This cover closes the belt housing at the foot of a motion platform's leg and joins the leg to its lower cardan joint, so it carries the whole leg force: up to 7 kN along the screw's axis. Take that axis as the origin, with x toward the motor. The housing is 86 mm wide and runs from x = −43 to 148; its pocket is 63 mm wide. It offers M5 threads at x = −36.5, 44 and 122, y = ±36.5, and 5 mm dowels at (5, −36.5) and (100, 36.5). At x = 105 a disc spins 2 mm inside the housing's mouth. Outside, on the axis, sits a joint flange 65 mm across and 6 mm thick, with a 35 mm spigot 2 mm high and four M6 × 16 screws on a 52 mm circle. Legs need it at different angles, in 30° steps. Quantity: 600 a year.

One cover must serve every leg, although the joint sits at a different angle on some. Twelve M6 threads on the 52 mm circle, 30° apart, do that; four are used at a time, and 7.5 mm of metal remains between neighbours.

The plate is 10 mm 6061-T6, milled to the housing's 191 × 86 mm outline. The thickness follows from the screws: 16 mm less the 6 mm flange fills the thread and ends flush inside.

The joint's 65 mm flange is wider than the 63 mm pocket, so, except toward the motor, a push passes almost straight into the housing's walls. A pull of 7 kN puts 1.75 kN on each M6 screw.

A 35 mm recess, 2.5 mm deep, centres the joint. The dowel holes are 5.02 mm, a slip fit, so the cover comes off for a belt change.

The model, in CadQuery:

```python
"""Housing cover. To change a belt the motion platform's top plate is propped, the cover's six screws come out, and the leg is run in off its dowels."""

import cadquery as cq

CLEAR = {4: 4.5, 5: 5.5, 6: 6.6, 8: 9, 10: 11, 12: 13.5}
LEAD_IN = 0.5
DOWEL_FIT = 0.02                    # a dowel's hole is reamed so much under where it is pressed in, and over where it slips
FLANGE_PCD = 52
SPIGOT_D = 35
RECESS_DEPTH = 2.5
COVER_T = 10
HOUSING_W = 86
HOUSING_EDGE = 1
MOTOR_X = 105
COVER_SCREWS = [(x, y) for x in (-36.5, 44, 122) for y in (-36.5, 36.5)]
COVER_DOWELS = [(5, -36.5), (100, 36.5)]
COVER_DOWEL_D = 5
CLOCK_HOLES = 12                    # the cover takes its yoke every 30 degrees


cover = (
    cq.Workplane("XY", origin=(MOTOR_X / 2, 0, 0))
    .box(MOTOR_X + HOUSING_W, HOUSING_W, COVER_T, centered=(True, True, False))
    .edges("|Z").chamfer(HOUSING_EDGE)
)

cover = (
    cover.faces("<Z").workplane(origin=(0, 0, 0))
    .hole(SPIGOT_D, RECESS_DEPTH)
    .faces("<Z").edges("%CIRCLE").chamfer(LEAD_IN)
)

cover = (
    cover.faces(">Z").workplane(origin=(0, 0, COVER_T))
    .polarArray(FLANGE_PCD / 2, 15, 360, CLOCK_HOLES).hole(6)
    .pushPoints(COVER_SCREWS).hole(CLEAR[5])
    .pushPoints(COVER_DOWELS).hole(COVER_DOWEL_D + DOWEL_FIT)
)

result = cover
```
